A spraying drone's landing gear has a front and a rear cross brace. This part joins them at the middle, so that they can't sway apart. The factory needs 1,000 a year.

Datum: midway between the braces, along the part's axis.
- Each end sits in a moulded tee with a round socket, 20.1 mm at its floor and slightly wider at its mouth.
- The sockets' mouths are at ±103 mm and their floors at ±135 mm.
- One M3 bolt passes vertically through each socket at ±117 mm.
- In a sliding hard landing it may carry up to 700 N lengthwise, either way.
- It gets wet with pesticide and mud.
- Mass counts, as everything here flies.

The sockets settle the outside: a 20 mm round, 270 mm long, that reaches both floors. What is left to choose is the material and how much of it.

A 6061-T6 tube with a 1.5 mm wall is enough. Across the bolt hole about 77 mm² remains, so 700 N gives only 9 MPa. The bolt's bearing matters more: 700 N on two walls of 1.5 x 3 mm is 78 MPa, still well below the yield of about 275 MPa. A solid bar would weigh 3.6 times as much and gain nothing that the joint needs.

The tube is sawn to length and its two 3.4 mm holes are drilled in a jig, which keeps them 234 mm apart and parallel, so both bolts go in without reaming. Anodising protects it from spray.

CAD program (build123d, mm):

```python
"""Spine."""

from build123d import *

CUT = Mode.SUBTRACT
M3_FREE = 3.4
PITCH, RUN_OUT = {2.5: 0.45, 3: 0.5, 4: 0.7, 6: 1, 20: 1}, 3  # ISO threads, M20 fine; pitches drilled past a thread
PLAIN, BLIND, THROUGH = range(3)  # a hole without a thread, tapped blind, or tapped through
LEG_X = 147
BRACE_D = 20
GEAR_WALL = 1.5
SPINE_TEE = (40, 44)
SPINE_GAP = 12
TEE_BOLT = 14


def drilled(holes):
    """Holes as (mouth, direction, diameter, depth, tapped)."""
    drills = [Solid.make_cylinder(d / 2, depth, Plane(at, z_dir=way)) for at, way, d, depth, _ in holes]
    drills += [Solid.make_cylinder((d - PITCH[d]) / 2, depth + RUN_OUT * PITCH[d], Plane(at, z_dir=way)) for at, way, d, depth, tapped in holes if tapped]
    if drills:
        add(drills, mode=CUT)


def round_tube(d, wall, start, end, holes):
    with BuildPart() as tube:
        with BuildSketch(Plane.YZ.offset(start)):
            Circle(d / 2)
            Circle(d / 2 - wall, mode=CUT)
        extrude(amount=end - start)
        drilled(holes)
    return tube.part


def across_z(x, size, d=M3_FREE, y=0):
    return (x, y, size / 2), (0, 0, -1), d, size, PLAIN


SPINE_BOLT_X = LEG_X - SPINE_TEE[1] + TEE_BOLT
SPINE = (BRACE_D, GEAR_WALL, SPINE_GAP - LEG_X, LEG_X - SPINE_GAP, [across_z(s * SPINE_BOLT_X, BRACE_D) for s in (1, -1)])

result = round_tube(*SPINE)
```
